- A standing wall between the two magnet rings of a coupling. It shuts a vacuum pump off from the room, with no shaft through it.
- Datum: its seat in the pump's cover, at the floor of a Ø120 counterbore. An O-ring lies there in a groove from Ø100 to Ø108.
- A clamp ring, Ø101 inside, presses it down through a gasket of Ø106 to Ø120, with at least 28 kN.
- Inside turns a rotor of Ø88 that ends 94 mm from the seat.
- Outside turns a cup: magnet faces at R49.5, floor at 109 mm.
- The magnets face each other from 30 to 90 mm, with about 0.5 T between them at 2,900 rpm.
- Pressure inside: from vacuum up to 16 bar. Oil mist inside, room air outside.
- Solvent vapour may be present, so no hot surface and no static charge. The cover is earthed.
- 300 a year.

The field sweeps this wall at 14 m/s, so a metal one would heat up. Even 1 mm of stainless would make ½ × 1.3 MS/m × (0.5 T × 14 m/s)² × 1 mm × 0.0175 m² = 0.6 kW. Zirconia carries no eddy currents. It is pressed, turned green and fired; the flange and both sides of the wall are then diamond-ground.

The wall is 3 mm, from Ø90 to Ø96. That leaves 1 mm to the inner rotor and 1.5 mm to the outer magnets, and carries 1.6 × 46.5 / 3 = 25 MPa at 16 bar.

A flat floor bends, so it gets 7 mm: 1.24 × 1.6 × (45 / 7)² = 82 MPa, even if its edge could tilt. At 3 mm it would be over five times that. Inside corners are rounded, since a ceramic cracks from sharp ones.

The gasket presses almost straight above the seat's outer land, so the clamp squeezes the 8 mm flange and hardly bends it. An antistatic coat inside and out leads charge to the cover.

The part in CadQuery (millimetres):

```python
"""Can. Its seat lies at z = -6, so heights from the seat are 6 mm more than z; the closed end is up."""

import cadquery as cq

BREAK = 0.5
SHOULDER_R = 2  # in turned corners
FREE_PLAY = 0.2  # on a diameter that guides loosely
RECESS = 3
CAN_BORE, CAN_D, CAN_L, CAN_FLANGE_D, CAN_FLANGE_T = 90, 96, 99, 120, 8
CAN_FLOOR_T, CAN_CORNER, CAN_INNER_CORNER = 7, 6, 3

a, r, flange = CAN_BORE / 2, CAN_D / 2, (CAN_FLANGE_D - FREE_PLAY) / 2
z0, z1, floor = -2 * RECESS, CAN_FLANGE_T - 2 * RECESS, CAN_L - CAN_FLOOR_T

bore = (
    cq.Workplane("XY", origin=(0, 0, z0))
    .circle(a)
    .extrude(floor - z0)
    .faces(">Z")
    .edges()
    .fillet(CAN_INNER_CORNER)
)

can = (
    cq.Workplane("XY", origin=(0, 0, z0))
    .circle(flange)
    .extrude(CAN_FLANGE_T)
    .faces("<Z")
    .edges()
    .chamfer(BREAK)
    .faces(">Z")
    .workplane()
    .circle(r)
    .extrude(CAN_L - z1)
    .faces(">Z")
    .edges()
    .fillet(CAN_CORNER)
    # the corner between the flange and the wall
    .faces("|Z")
    .faces("<Z[1]")
    .edges(cq.selectors.RadiusNthSelector(0))
    .fillet(SHOULDER_R)
    .cut(bore)
)

result = can
```
